400 of these a year join the lift motors of a survey drone to its booms. The datum is the axis of a carbon boom tube, 14 mm in outside diameter. The motor's base lies 14 mm above it, on a line square to the tube, and has four M3 threads, 5 mm deep, on a 30 mm circle. Its M3 × 6 screws, with heads of 5.7 mm, come from below. The seat lies in a round well of the boom's plastic shell, 59 mm across, whose floor is 12 mm above the axis; the shell can be opened below that. The motor pulls with 37 N away from the tube and twists with up to 0.75 N m about its own axis, in rain and vibration.

The pull has to reach the tube without relying on the plastic shell. So the tube runs through a closed eye under the motor's plate, and even a failed bond can't let the motor fly off. Plate and eye are milled from one piece of 6061-T6, and anodising primes it for adhesive and separates it from the carbon.

The eye's bore is 14.4 mm, which leaves 0.2 mm a side for epoxy, with 1.4 mm of metal round it. It is 14 mm long: the screw heads then pass its ends with 0.75 mm to spare. The pull presses the eye on the tube with only 37 N / (14 × 14 mm²) = 0.19 MPa.

The plate is 30 mm square and 2 mm thick, so each screw has 4 mm of thread in the motor. A 6 mm hole down the middle leads into the bore; the epoxy is injected there before the motor goes on.

CAD program (CadQuery, mm):

```python
"""Motor seat. The motor is screwed to its plate, and the boom tube runs through its eye.

The origin lies on the plate's underside, 12 mm above the tube's axis; y runs along the tube, z toward the motor.
"""

import math
import cadquery as cq

TUBE_FIT = 0.2
BOOM_TUBE_D = 14
MOTOR_CIRCLE = 30
SEAT_HIGH = 12
SEAT_T = 2
SEAT_SQUARE, SEAT_R, SEAT_EYE, SEAT_PORT = 30, 4, (17.2, 14), 6  # the boom tube runs through an eye under each seat
LEAD_IN = 0.4


def cos(degrees):
    return math.cos(math.radians(degrees))


wide, long = SEAT_EYE
pitch = MOTOR_CIRCLE * cos(45)

plate = (
    cq.Workplane("XY")
    .rect(SEAT_SQUARE, SEAT_SQUARE)
    .extrude(SEAT_T)
    .edges("|Z")
    .fillet(SEAT_R)
    .faces(">Z")
    .workplane(origin=(0, 0, 0))
    .rarray(pitch, pitch, 2, 2)
    .hole(3.2)
)

eye = (
    cq.Workplane("XZ", origin=(0, long / 2, -SEAT_HIGH))
    .moveTo(-wide / 2, SEAT_HIGH)
    .lineTo(-wide / 2, 0)
    .threePointArc((0, -wide / 2), (wide / 2, 0))
    .lineTo(wide / 2, SEAT_HIGH)
    .close()
    .moveTo(0, 0)
    .circle(BOOM_TUBE_D / 2 + TUBE_FIT)
    .extrude(long)
    .faces(">Y")
    .edges("%CIRCLE")
    .edges(cq.selectors.RadiusNthSelector(0))
    .chamfer(LEAD_IN)
)

result = (
    plate.union(eye)
    .faces(">Z")
    .workplane(origin=(0, 0, 0))
    .hole(SEAT_PORT, SEAT_T + SEAT_HIGH)  # the adhesive is injected here
)
```
